An epoxy rod pushes the moving contact of each pole. Its upper end needs a metal thread, cast in, by which the whole rod is screwed to the contact.

Take the rod's top face as zero. The rod is 30 mm thick there. Above it stands the hexagonal body of a bolt, 19 mm across flats, with its end face at +5 mm. That body has an M12 thread; the first 4 mm are bored out to 12.5 mm, the thread is good to 22 mm deep, and the hole ends at 24 mm. An earthed steel cup is cast into the rod's lower part, with its top at -91 mm. Your part is live at 12 kV and sees 75 kV impulses, but carries no load current.

When closed, the rod presses with 3.1 kN; at opening it pulls, with a jerk, 10,000 times. The rod is tightened by turning its foot, so the torque passes through the resin. Make it for 4,500 a year, three to a breaker.

Thrust, pull and torque all pass from resin into steel here, while the buried end faces an earthed cup.

I turn it from C45 bar and zinc plate it. The M12 shank stands 19 mm into the bolt's body, so about 15 mm of thread carries and the tip stays clear of the hole's end.

A 22 mm collar rises 5 mm out of the resin and seats on the bolt's body. Tightening therefore clamps steel on steel, not resin. Below the surface the collar tapers to a 12 mm neck, and this cone alone can take the thrust: 3,100 N / 267 mm² = 12 MPa on the resin.

Under the neck the root widens again to 16 mm, which holds against pull, and its knurl (not modelled) takes the torque.

The root ends 30 mm deep, leaving 61 mm of resin to the earthed cup. At 75 kV that averages 1.2 kV/mm. The end is rounded to 5 mm, since a sharp edge would concentrate the field there.

The part in FreeCAD (millimetres):

```python
"""Rod stud."""

import math
import FreeCAD as App
import Part
from FreeCAD import Vector

CONICAL = {6: (6.4, 14, 1.5), 10: (10.5, 23, 2.5), 12: (13, 29, 3), 16: (17, 24, 2)}  # washers of joints that carry current, pressed flat
LEAD_IN = 0.5
STEM_Z = 318
STRAP_T = 8
STRAP_BOLT = (19, 32, 30)
ROD_TOP = 270
STUD_D = 16
STUD_WAIST = (-10, -20)
STUD_L = 19
STUD_COLLAR = STEM_Z - STRAP_T - CONICAL[12][2] - STRAP_BOLT[1] - ROD_TOP


def half_section(points):
    """The half section (r, z) of a piece that is round about z, through (r, z) or (r, z, corner radius)."""
    corners = []
    for k, point in enumerate(points):
        here = Vector(point[0], 0, point[1])
        if len(point) < 3:
            corners.append((here, None, here))
            continue
        a, b = [(Vector(p[0], 0, p[1]) - here).normalize() for p in (points[k - 1], points[(k + 1) % len(points)])]
        half = math.acos(a.dot(b)) / 2
        leg = point[2] / math.tan(half)
        middle = here + (a + b).normalize() * (point[2] * (1 / math.sin(half) - 1))
        corners.append((here + a * leg, middle, here + b * leg))
    edges = []
    for (start, middle, end), following in zip(corners, corners[1:] + corners[:1]):
        if middle is not None:
            edges.append(Part.Arc(start, middle, end).toShape())
        edges.append(Part.LineSegment(end, following[0]).toShape())
    return Part.Face(Part.Wire(edges))


def nose(r, z, way, size=LEAD_IN):
    """The two corners (r, z) of the chamfer at a shaft's end, from its face inward; way: along z into the shaft."""
    return [(r - size, z), (r, z + way * size)]


def stud_root():
    r, (high, low) = STUD_D / 2, STUD_WAIST
    return [(r + 3, 0), (r + 3, high + 3, 2), (r - 2, high - 2), (r - 2, low + 2), (r, low), (r, -30, 5), (0, -30)]


tip = STUD_COLLAR + STUD_L
profile = half_section([(0, tip), *nose(6, tip, -1, 1), (6, STUD_COLLAR), (STUD_D / 2 + 3, STUD_COLLAR)] + stud_root()[1:])
stud = profile.revolve(Vector(0, 0, 0), Vector(0, 0, 1), 360)

result = stud
Part.show(result)
```
